At the rear of a servo motor a nut spins on the shaft's tail, next to loose resolver leads. The guard keeps the leads off the nut. It is needed 400 times a year.

Datum: the rear face of the resolver's fixed body, rearward positive.

- Resolver body: 52 mm across, with a shallow groove, 0.5 mm deep, round it at -13. Clamps leave the body free back to -16.
- Leads: six, each 1 mm thick, leave the body's side at -8, side by side over 10 mm of its girth.
- Nut: 24 mm across flats, from 0 to 8. The shaft ends at 9. Both turn at 3,000 rpm.
- A flat cover lies at 15.
- Air inside: about 100 °C.
- It must go on and come off by hand, without tools, whenever the resolver is aligned, and must not be a conductor.

A cap that snaps into the resolver's own groove needs no screws. I mould it in PA6, which insulates and is tough enough to flex again and again. It must be a heat-stabilised grade, as plain PA6 turns brittle over years in air at 100 °C.

The cap is 12.5 mm high with a 1.5 mm wall. It clears the shaft's end by 2 mm and the cover by 2.5. It tapers to 37 mm at the top, so it leaves the mould easily and sheds the leads sideways.

Below a 3 mm skirt hang four fingers, 12.5 mm long and tapering from 5.5 to 4.5 mm. They end at -15.5, just short of the clamps. The leads come out between two fingers, so the cap is turned to suit before it is pressed on. Each has a bead 10 mm down that reaches 0.5 mm into the groove. Bending it over the body strains the root by 1.5 × 1.5 × 0.5 / 10² = 1.1 %, which PA6 takes repeatedly. With flanks of 20° going on and 25° coming off I expect 20 to 35 N, to be tried on first parts. Flexing also strips the beads off the mould's core. There they stand 0.7 mm in from the fingers' inner face, so the root strains by 1.5 × 1.5 × 0.7 / 10² = 1.6 %, which the still warm PA6 takes once.

The part in FreeCAD (millimetres):

```python
"""Resolver guard."""

import math
import FreeCAD as App
import Part
from FreeCAD import Vector

LEAD_IN = 1
EDGE_BREAK = 0.5
RESOLVER_D = 52
GUARD_WALL, GUARD_SKIRT, GUARD_H, GUARD_TOP_D = 1.5, 3, 12.5, 38
FINGERS, FINGER_W, FINGER_L = 4, (5.5, 4.5), 12.5  # at the root and at the tip
BEAD_AT, BEAD_BITE, BEAD_ON, BEAD_OFF = 10, 0.5, 20, 25  # with these flanks the guard goes on and off with 20 to 35 N


def half_section(points):
    """Half the section of a round piece, as (radius, z)."""
    return Part.Face(Part.makePolygon([Vector(r, 0, z) for r, z in points + points[:1]]))


BEAD_R = RESOLVER_D / 2 - BEAD_BITE


def bead(tip, root, z, crest=0.4):
    """The flanks and crest of a finger's bead at z, from radius tip to radius root."""
    on, off = (math.tan(math.radians(angle)) for angle in (BEAD_ON, BEAD_OFF))
    return [(tip, z - crest / 2 - (tip - BEAD_R) / on), (BEAD_R, z - crest / 2), (BEAD_R, z + crest / 2), (root, z + crest / 2 + (root - BEAD_R) / off)]


GUARD_R, FINGER_END = RESOLVER_D / 2 + 0.1, -GUARD_SKIRT - FINGER_L
GUARD_INSIDE = [
    (GUARD_R + 0.2, FINGER_END), *bead(GUARD_R + 0.15, GUARD_R + 0.1, -GUARD_SKIRT - BEAD_AT), (GUARD_R - 0.05, -LEAD_IN),
    (GUARD_R - LEAD_IN, 0), (GUARD_TOP_D / 2 - GUARD_WALL, GUARD_H - GUARD_WALL), (0, GUARD_H - GUARD_WALL)]
GUARD_OUTSIDE = [(GUARD_R + GUARD_WALL + 0.2, FINGER_END), (GUARD_R + GUARD_WALL - 0.05, -LEAD_IN), (GUARD_TOP_D / 2 - EDGE_BREAK, GUARD_H), (0, GUARD_H)]


def finger_gaps():
    """All that lies below the guard's skirt and between its fingers."""
    gaps = Part.makeCylinder(RESOLVER_D, FINGER_L, Vector(0, 0, FINGER_END))
    points = [Vector(0, side * w / 2, z) for side, w, z in ((-1, FINGER_W[1], FINGER_END), (1, FINGER_W[1], FINGER_END), (1, FINGER_W[0], -GUARD_SKIRT), (-1, FINGER_W[0], -GUARD_SKIRT))]
    finger = Part.Face(Part.makePolygon(points + points[:1])).extrude(Vector(2 * RESOLVER_D, 0, 0))
    for k in range(FINGERS):
        gaps = gaps.cut(finger.rotated(Vector(0, 0, 0), Vector(0, 0, 1), 360 / FINGERS * k))
    return gaps


guard = half_section(GUARD_INSIDE + GUARD_OUTSIDE[::-1]).revolve(Vector(0, 0, 0), Vector(0, 0, 1), 360)
guard = guard.cut(finger_gaps())

result = guard
Part.show(result)
```
